Infusion bags hang from the top of a drip pole beside a patient table. The piece that holds them is welded to the flat top of a 14 mm stainless rod.

What it has to do:
- Hold bags on both sides of the rod, 20 N a side, at least 75 mm from the rod's axis so that full bags hang free of it.
- Take the usual loop or eyelet of a bag, put on with one hand.
- Keep the bags on when the table is moved.
- Have no point that could catch a sleeve or glove from outside.
- Stand saline and daily disinfectant.

Yearly need: 200.

Two symmetrical hooks can be one bent wire: one piece, one weld, no joints to clean. It is 6 mm stainless 304.

The crossbar lies on the rod's top and is 250 mm wide between the centrelines of its ends. Each end turns down 34 mm and then back inward, to a tip that ends 37 mm inside the bar's end. A loop goes on over the inward tip, and the crossbar above keeps it from jumping up. On a level tip nothing would stop a loop: at a friction of about 0.2 it slides once the bag swings past 11°, and a sudden stop from 0.35 m/s swings a bag that far if it hangs 0.3 m down. So the last 17 mm of each tip are bent up by 45°, which lifts the end 9 mm and leaves about 20 mm under the crossbar for the loop. Up this slope a loop slides only past 45° + 11° = 56°, and that stop swings the bag about 12°. Whether a swinging bag can still slide off must be tested. Both tips point inward and up at the crossbar, so nothing catches from outside. All bends have a 12 mm radius, so one tool makes them.

A loop can slide out to about 113 mm. At the rod's edge, 20 N x 106 mm = 2.1 N m on 21 mm³ gives 100 MPa, about half the yield of 304.

The model, in OpenSCAD:

```openscad
// Pole hook. The origin is on the rod's axis, 1815 mm below the rod's top; z points up.

$fn = 96;

POLE_TOP = 1815;
HOOK_HALF = 125;

// the tips turn up by 45 degrees, and so hold the loop of a swinging bag
HOOK_WIRE = 6;
HOOK_BEND = 12;
HOOK_LIFT = 9;
HOOK_PATH = [
    for (c = mirrored([
        [HOOK_HALF - 28 - HOOK_LIFT, HOOK_LIFT - 34],
        [HOOK_HALF - 28, -34],
        [HOOK_HALF, -34],
        [HOOK_HALF, 0]
    ])) [c[0], POLE_TOP + HOOK_WIRE / 2 + c[1]]
];

function mirrored(half) =
    concat(half, [for (i = [len(half) - 1 : -1 : 0]) [-half[i][0], half[i][1]]]);

function heading(from, to) = atan2(to[1] - from[1], to[0] - from[0]);

// Stations [point, heading] along the arc that rounds a left-hand corner.
function rounding(before, corner, after, r) =
    let (
        a = heading(before, corner),
        turn = (heading(corner, after) - a + 360) % 360,
        leg = r * tan(turn / 2),
        centre = corner - leg * [cos(a), sin(a)] + r * [-sin(a), cos(a)],
        steps = ceil($fn * turn / 360)
    )
    [for (i = [0 : steps])
        let (h = a + turn * i / steps)
        [centre + r * [sin(h), -cos(h)], h]];

// An open line through points, bent to the radius r at each.
function route(p, r) =
    let (n = len(p))
    concat(
        [[p[0], heading(p[0], p[1])]],
        [for (i = [1 : n - 2]) each rounding(p[i - 1], p[i], p[i + 1], r)],
        [[p[n - 1], heading(p[n - 2], p[n - 1])]]
    );

// A round bar of diameter d along points in the XZ plane.
module bent_bar(points, r, d) {
    path = route(points, r);
    n = $fn;
    last = len(path) - 1;

    skin = [
        for (s = path, j = [0 : n - 1])
            let (
                t = 360 * j / n,
                u = d / 2 * cos(t),
                v = d / 2 * sin(t)
            )
            [s[0][0] - u * sin(s[1]), v, s[0][1] + u * cos(s[1])]
    ];
    sides = [
        for (i = [0 : last - 1], j = [0 : n - 1])
            let (k = (j + 1) % n)
            [i * n + j, i * n + k, (i + 1) * n + k, (i + 1) * n + j]
    ];
    ends = [
        [for (j = [n - 1 : -1 : 0]) j],
        [for (j = [0 : n - 1]) last * n + j]
    ];

    polyhedron(points = skin, faces = concat(sides, ends), convexity = 6);
}

bent_bar(HOOK_PATH, HOOK_BEND, HOOK_WIRE);
```
